We need a slider that links a hand-drawn collar to a tilting lock plate inside a connector's nose. Origin: middle of the nose's face, y rearward, z up.

It runs in a channel 6.2 wide, z 3.7 to 6.6, open at the face, where its tip shows, and open below to a chamber 5.1 wide. The plate pivots at y 5, z -6.85. It is 1 mm thick and 11.8 long, with a tail 2.8 wide, and leans 16.7° forward at rest; the slider must draw it upright. A spring, 3.2 mm outside and 2.4 inside, lies on the axis z 3.8 from y 6 to a fixed seat at y 17, and pushes forward with 3.4 to 6.2 N.

The collar's window lies above, 3.8 wide, with its front edge at y 19.8 and its top at z 11.5. The channel's roof is slotted for the link from y 19.8 back, and that front end is the rest stop. The rear stop meets the slider's end at y 26.6. Stroke 3.7 mm. Make it visible, and flame retardant.

The stroke follows from the plate: the slider's underside is 10.65 mm above the pivot, and 10.65 x tan 16.7° = 3.2 mm stands it upright, inside the 3.7 available.

- **Form:** a flat bar, 6 x 2.7 and 22.9 long, with a D-shaped post 3.6 wide rising to the collar's top. The post's round front meets both the rest stop and the window's edge. Red flame-retardant polycarbonate; a straight draw along the post forms everything without slides.
- **Notch:** its front face slopes with the leaning plate, so the lower edge draws the tail. It is 3.2 mm wide for the 2.8 mm tail.
- **Spring:** the bar is slotted from y 6 to 18, leaving 1.2 mm rails on each side. The spring's axis lies on the bar's underside, so a disc 3.4 mm across hangs below to back the whole end coil. A 2.1 mm spigot centres it.
- **Rear:** a trough under the bar clears the spring's fixed seat.

CAD program (CadQuery, mm):

```python
"""Release rod."""

from math import radians, tan
import cadquery as cq

DRAFT = 0.6
PLAY = 0.1
BODY_Y = 19.8
COLLAR_TOP = 11.5
ROD_W = 6
ROD_H = 2.7
ROD_Z = 3.8
POST_W, POST_END = 3.6, 22.9
PLATE_LEAN = 16.7
PIVOT_Y = 5
PIVOT_Z = -6.85
THROW = (ROD_Z - PIVOT_Z) * tan(radians(PLATE_LEAN))  # stands the plate upright; the rest of the stroke takes up the collar's tilt and give
PLATE_TAIL_W = 2.8
NOTCH_Y, NOTCH_L = PIVOT_Y - THROW, 1.2
SPRING_D = 3.2
SPRING_L = 11
SPRING_Y = 6
SPIGOT_D, SPIGOT_L, BRIDGE_Y = 2.1, 2, 18


def across(y):
    """The cross section at y, facing the inlet."""
    return cq.Workplane("XZ", origin=(0, y, ROD_Z))


def seat(z):
    """The y of the slope on which the lock plate lies at rest."""
    return PIVOT_Y - (z - PIVOT_Z) * tan(radians(PLATE_LEAN))


def post_outline(width, end):
    """A D, round toward the face."""
    r = width / 2
    return (
        cq.Workplane("XY", origin=(0, 0, ROD_Z + ROD_H))
        .moveTo(-r, end)
        .lineTo(-r, BODY_Y + r)
        .threePointArc((0, BODY_Y), (r, BODY_Y + r))
        .lineTo(r, end)
        .close()
    )


trough, top = SPRING_D / 2 + PLAY, ROD_Z + ROD_H

rod = (
    cq.Workplane("XY", origin=(0, 0, ROD_Z))
    .box(ROD_W, POST_END, ROD_H, centered=(True, False, False))
    .edges("|Z and <Y")
    .fillet(0.3)
)
spring_slot = cq.Workplane("XY", origin=(0, SPRING_Y, ROD_Z)).box(
    2 * (trough + PLAY), BRIDGE_Y - SPRING_Y, ROD_H, centered=(True, False, False)
)
rod = rod.cut(spring_slot)

# The notch's front leans with the plate, so that its lower edge draws the tail
notch = (
    cq.Workplane("YZ")
    .polyline([(NOTCH_Y, ROD_Z), (NOTCH_Y + NOTCH_L, ROD_Z), (NOTCH_Y + NOTCH_L, top), (seat(top), top)])
    .close()
    .extrude(PLATE_TAIL_W / 2 + 0.2, both=True)
)
rod = rod.cut(notch)

rod = rod.cut(across(POST_END).circle(trough).extrude(POST_END - SPRING_Y - SPRING_L))
rod = rod.union(across(SPRING_Y).circle(trough).extrude(1.5))

spigot = (
    cq.Workplane("ZX", origin=(0, SPRING_Y, ROD_Z))
    .circle(SPIGOT_D / 2)
    .extrude(SPIGOT_L, taper=5)
)
rod = rod.union(spigot)

post = post_outline(POST_W, POST_END).extrude(COLLAR_TOP - ROD_Z - ROD_H, taper=DRAFT)
rod = rod.union(post).faces(">Z").edges().chamfer(0.2)

result = rod
```
